A prosthetic knee's outer side member (1,500 a year, in sweat) ties brake to shin frame and stops the thigh at 0 and 120 degrees. Neighbours, from the brake's middle (x outward, y forward, z up, mm): brake plate, x 14, three M3 screws and 3 mm dowels alternating at radius 17, one screw uppermost; 12 mm core pin to x 17; coil lead, z −12.7; bearing, 45 bore, x 14–21; drum end, x 21, whose stop faces at y −12 (below) and −18.5 (above) meet a 2.5 sleeve; frame face, x 24.5, y ±18, top z −50, 6 mm dowels at y/z −12/−57.5 and 12/−70.5, countersunk M4 screws at −12/−70.5, 0/−57.5, 0/−70.5 and 12/−57.5; lock rocker, 10 wide, 3 mm pin at x/z 27/−45.5, M4 ball plunger at 25.5/−36.5; cap, x 31.5, two M2.5 screws at radius 23.5, one 30 degrees above the front and one opposite; plastic shell, which leaves room to x 27 at the leg's rear edge. Loads: 2.3 kN on the stop with 84 N m into the frame, the brake's 53 N m, or the rocker's 1.3 kN.

Bearing seat, stop and frame joint must keep their places to each other under load, so this is one piece, milled from 7075-T6. Left bare, this alloy pits in sweat, and a pit can start a crack in a root that every step bends. So the fork is anodised, 10 µm thick and sealed. The journal, the reamed holes and the threads are masked, since the film would make the journal 0.01 mm larger and the holes as much smaller. Bearing, dowels, screws and plunger cover what the masks leave bare, except for the 8 mm of hole in front of the rocker's pin, which are filled with grease. The film is brittle and takes some of the alloy's fatigue strength, so it is kept thin, and the knee's cyclic test must be run with an anodised fork.

A 10 mm thick ring, 68 across, carries the 45.01 mm bearing journal. Three 3 mm dowels take the brake's torque: 53 N m / (3 x 17 mm) = 1.04 kN each, 147 MPa in shear in the dowel.

The leg is 5.5 mm thick where it lies on the frame. The frame's dowels stand 27.3 mm apart, so 84 N m loads each with 3.1 kN and presses the hole with 93 MPa. The leg's step ends in a 3 mm round and the stop post in a 2 mm round, because every step bends both roots.

The rocker's window is 10.1 mm wide, with 3.5 mm corners at its loaded top. The hole for punching out the rocker's pin leans 15 degrees outward, so that it does not notch the leg's rear edge. It opens into the groove of the coil's lead, so the lead must be lifted out before a punch goes in.

The part in build123d (millimetres):

```python
"""Outer fork."""

import math
from build123d import *

PIN_PRESS = 0.02  # seats of pressed pins are reamed so much under
CORE_PIN_D = 12
PLATE_OUT = 14
TIE_R = 17
TIE_ANGLES = (90, 210, 330)
TIE_HOLE = 3.2
DOWEL_HOLE = 3.02
DOWEL_CLEAR = 3.3  # in the inner fork, which the frame alone clocks
LEAD_R, LEAD_HOLE = 12.7, 2  # way out for the coil's leads
BEARING_BORE = 45
JOURNAL_D = BEARING_BORE + 0.01  # masked when the fork is anodised, like the reamed holes and the threads
DRUM_HALF = 21
CROWN_HALF = 18.5
RIB_REAR = -12
FLEXION = 120
FORK_D, FORK_IN, FORK_OUT = 68, 21.5, 31.5
RECESS_D, RECESS_FLOOR, SHOULDER_D = 40, 18, 48.5
LEG_OUT, LEG_STEP, LEG_END, EAR_OUT = 30, 24.5, -78, 27
LEG_GRID = [(y, z) for y in (-12, 0, 12) for z in (-57.5, -70.5)]
LEG_DOWELS, LEG_SCREWS = [LEG_GRID[0], LEG_GRID[-1]], LEG_GRID[1:-1]
LEG_HOLE, LEG_SCREW_HEAD = 4.3, 8.96  # ISO 10642 M4
LEG_DOWEL_HOLE = 6.05
FORK_SHIM_T, REBATE_GAP = 0.3, 0.2  # the shim is picked, in steps of 0.05, to the gap measured under the inner fork's leg
REBATE_R, POST_ROOT_R = 3, 2  # roots of the rebate and the stop post, which the moment of every step passes
EAR_LOW, EAR_END = -49, -61  # the ear backs the leg's rear edge down past the rebate's root
WIRE_WAY_ANGLE, WIRE_WAY_W = 250, 4.4
BUMPER_IN, BUMPER_OUT, BUMPER_REAR, BUMPER_LOW = 7, 15.5, -24, -42
BUMPER_WALL, BUMPER_PROUD = 2.5, 0.5  # squeezed by a fifth, a bumper hands the load to the solid root of its post
CAP_SCREW_R, CAP_ANGLE, CAP_THREAD = 23.5, 30, 6
LOCK_X = 27
LOCK_Z = -45.5
LOCK_PIN_D = 3
LOCK_PIN_L = 20
KNOCK_OUT_D = 2
KNOCK_OUT_SLANT = 15  # the way for the punch leans outward, so that it doesn't notch the leg's rear edge
LOCK_WINDOW_W, LOCK_WINDOW_TOP, LOCK_WINDOW_LOW = 10.1, -27, -52.2
LOCK_WINDOW_TOP_R, LOCK_WINDOW_LOW_R = 3.5, 2.1
DETENT_X = 25.5
DETENT_Z = -36.5
PLUNGER_D = 4
PLUNGER_CLEAR = 3.5
FRAME_TOP = -50
FRAME_HALF = 18
THREADS = {2.5: (0.45, 2.05), 3: (0.5, 2.5), 4: (0.7, 3.3), 5: (0.8, 4.2), 8: (1.25, 6.8)}  # metric coarse: pitch and tap drill
LOW = (Align.CENTER, Align.CENTER, Align.MIN)


def polar(radius, angle):
    return radius * math.cos(math.radians(angle)), radius * math.sin(math.radians(angle))


def outline(points):
    """A closed face through points; a third number is the radius of the arc that leads to that point."""
    with BuildSketch() as sketch:
        with BuildLine():
            for a, b in zip(points, [*points[1:], points[0]]):
                RadiusArc(a[:2], b[:2], b[2]) if len(b) > 2 else Line(a[:2], b)
        make_face()
    return sketch.sketch


def rounded(corners):
    """A polygon of (x, y, corner radius)."""
    with BuildSketch() as sketch:
        add(outline([c[:2] for c in corners]))
        for x, y, radius in corners:
            if radius:
                fillet(sketch.vertices().sort_by_distance((x, y, 0))[0], radius)
    return sketch.sketch


def nearest(shapes, *points):
    return [shapes.sort_by_distance((*p, 0))[0] for p in points]


def turned(profile):
    """A profile of (radius, z), revolved about z."""
    with BuildPart() as part:
        with BuildSketch(Plane.XZ):
            add(outline(profile))
        revolve(axis=Axis.Z)
    return part.part


def blind_hole(d, depth, drill, more):
    """A reamed or tapped hole down from the origin, and the drilled hole that goes on under it."""
    return turned([(0, 0), (d / 2, 0), (d / 2, -depth), (drill / 2, -depth), (drill / 2, -depth - more), (0, -depth - more - 0.18 * drill)])


def tapped(d, depth):
    pitch, drill = THREADS[d]
    return blind_hole(d, depth, drill, 1.6 * pitch)


def reamed(d, depth):
    return blind_hole(d, depth, round(d - 0.2, 1), 0.6)


def prism(sketch, plane, amount, both=False):
    with BuildPart() as part:
        with BuildSketch(plane):
            add(sketch)
        extrude(amount=amount, dir=plane.z_dir, both=both)
    return part.part


TIES = [polar(TIE_R, a) for a in TIE_ANGLES]
DOWELS = [polar(TIE_R, a + 60) for a in TIE_ANGLES]
CAP_SCREWS = [polar(CAP_SCREW_R, CAP_ANGLE + a) for a in (0, 180)]
REBATE_TOP = FRAME_TOP + REBATE_GAP + REBATE_R


def bumper_outline(inset=0):
    """The bumper is the stop's sleeve: its front meets the drum's lower stop face at full extension, its slanted top the upper one at full flexion."""
    along, across = polar(1, 90 + FLEXION), polar(CROWN_HALF, 180 + FLEXION)

    def top(y):
        return across[1] + (y - across[0]) * along[1] / along[0]

    with BuildSketch() as sketch:
        add(rounded([(BUMPER_REAR, BUMPER_LOW, 3), (RIB_REAR, BUMPER_LOW, 3), (RIB_REAR, top(RIB_REAR), 3), (BUMPER_REAR, top(BUMPER_REAR), 3)]))
        if inset:
            offset(amount=-inset)
    return sketch.sketch


def fork_outline():
    r, ear = FORK_D / 2, BUMPER_REAR + BUMPER_PROUD
    with BuildSketch() as sketch:
        Circle(r)
        add(rounded([(ear, 0, 0), (ear, EAR_LOW, 3), (-FRAME_HALF, EAR_END, 7), (-FRAME_HALF, LEG_END, 5), (FRAME_HALF, LEG_END, 5), (FRAME_HALF, 0, 0)]))
        fillet(nearest(sketch.vertices(), *[(y, -math.sqrt(r * r - y * y)) for y in (ear, FRAME_HALF)]), 7)
    return sketch.sketch


def wire_way():
    """Groove for a lead from the recess to the rear edge, and the relief that clears the shell there."""
    with BuildSketch() as sketch:
        with Locations(polar(38, WIRE_WAY_ANGLE)):
            SlotCenterToCenter(44, WIRE_WAY_W, rotation=WIRE_WAY_ANGLE)
        add(outline([polar(FORK_D / 2, 210), polar(70, 210), (-FRAME_HALF, LEG_END), (-FRAME_HALF, EAR_LOW), polar(FORK_D / 2, WIRE_WAY_ANGLE)])
            - Circle(FORK_D / 2, mode=Mode.PRIVATE))
    return sketch.sketch


def stop_post(side):
    """The solid part of a post, with its rounded root."""
    root = Plane.YZ.offset(side * FORK_IN)
    with BuildPart() as post:
        add(prism(bumper_outline(-2 * POST_ROOT_R), root, side * POST_ROOT_R))
        add(prism(bumper_outline(BUMPER_PROUD), root, side * (BUMPER_OUT - FORK_IN)))
        fillet(post.faces().filter_by(Plane.YZ).sort_by(Axis.X)[1].inner_wires()[0].edges(), POST_ROOT_R)
        add(prism(fork_outline(), Plane.YZ, side * FORK_OUT), mode=Mode.INTERSECT)
    return post.part


def leg_step(side):
    """The floor of a fork's rebate; the inner one leaves room for the shim."""
    return LEG_STEP + FORK_SHIM_T * (side < 0)


def fork(side):
    """What both forks share; side is 1 for the outer one and -1 for the inner."""
    def at(x):
        return Plane.YZ.offset(side * x)

    def inward(x, points):
        return [Plane((side * x, y, z), z_dir=(side, 0, 0)) for y, z in points]

    with BuildPart() as part:
        add(prism(fork_outline(), at(FORK_IN), side * (LEG_OUT - FORK_IN)))
        with BuildSketch(at(LEG_OUT)):
            Circle(FORK_D / 2)
        extrude(amount=side * (FORK_OUT - LEG_OUT))
        with Locations(*inward(0, [(0, 0)])):  # bearing seat with its shoulder
            add(turned([(0, PLATE_OUT), (JOURNAL_D / 2 - 0.4, PLATE_OUT), (JOURNAL_D / 2, PLATE_OUT + 0.4), (JOURNAL_D / 2, DRUM_HALF),
                        (SHOULDER_D / 2, DRUM_HALF), (SHOULDER_D / 2, FORK_IN), (0, FORK_IN)]))
        add(stop_post(side))
        add(prism(bumper_outline(BUMPER_WALL), at(BUMPER_IN), side * (BUMPER_OUT - BUMPER_IN)))  # spigot for the bumper
        with BuildSketch(Plane.XZ):  # rebate for the frame
            with Locations((0, REBATE_TOP)):
                RectangleRounded(2 * leg_step(side), FORK_D, REBATE_R, align=(Align.CENTER, Align.MAX))
        extrude(amount=FORK_D / 2, both=True, mode=Mode.SUBTRACT)
        with Locations(*inward(FORK_OUT, [(0, 0)])):
            CounterBoreHole(CORE_PIN_D / 2, RECESS_D / 2, FORK_OUT - RECESS_FLOOR)
        add(prism(wire_way(), at(EAR_OUT), side * (FORK_OUT - EAR_OUT)), mode=Mode.SUBTRACT)
        with Locations(*inward(RECESS_FLOOR, TIES)):
            Hole(TIE_HOLE / 2)
        with Locations(*inward(RECESS_FLOOR, DOWELS)):
            Hole((DOWEL_HOLE if side > 0 else DOWEL_CLEAR) / 2)
        with Locations(*inward(LEG_OUT, LEG_DOWELS)):
            Hole(LEG_DOWEL_HOLE / 2)
        with Locations(*inward(LEG_OUT, LEG_SCREWS)):
            CounterSinkHole(LEG_HOLE / 2, LEG_SCREW_HEAD / 2, counter_sink_angle=90)
        with Locations(*inward(FORK_OUT, CAP_SCREWS)):
            add(tapped(2.5, CAP_THREAD), mode=Mode.SUBTRACT)
    return part.part


def lock_window():
    half = [(LOCK_WINDOW_W / 2, LOCK_WINDOW_LOW, LOCK_WINDOW_LOW_R), (LOCK_WINDOW_W / 2, LOCK_WINDOW_TOP, LOCK_WINDOW_TOP_R)]
    return rounded(half + [(-y, z, r) for y, z, r in half[::-1]])


KNOCK_OUT = Plane((LOCK_X, -LOCK_PIN_L / 2, LOCK_Z), z_dir=(*polar(1, KNOCK_OUT_SLANT - 90), 0))

with BuildPart() as part:
    add(fork(1))
    with Locations(Plane((RECESS_FLOOR, 0, -LEAD_R), z_dir=(1, 0, 0))):
        Hole(LEAD_HOLE)
    add(prism(lock_window(), Plane.YZ.offset(FORK_IN), FORK_OUT - FORK_IN), mode=Mode.SUBTRACT)
    with Locations(Plane((LOCK_X, FRAME_HALF, LOCK_Z), z_dir=(0, 1, 0))):  # seat of the rocker's pin, and a way for a punch behind it
        add(reamed(LOCK_PIN_D - PIN_PRESS, FRAME_HALF + LOCK_PIN_L / 2), mode=Mode.SUBTRACT)
    with Locations(KNOCK_OUT):
        Cylinder(KNOCK_OUT_D / 2, FRAME_HALF, align=LOW, mode=Mode.SUBTRACT)
    with Locations(Plane((DETENT_X, FRAME_HALF, DETENT_Z), z_dir=(0, 1, 0))):  # thread for the ball plunger
        CounterBoreHole(PLUNGER_D / 2, PLUNGER_D / 2 + 0.25, PLUNGER_CLEAR, FRAME_HALF)

result = part.part
```
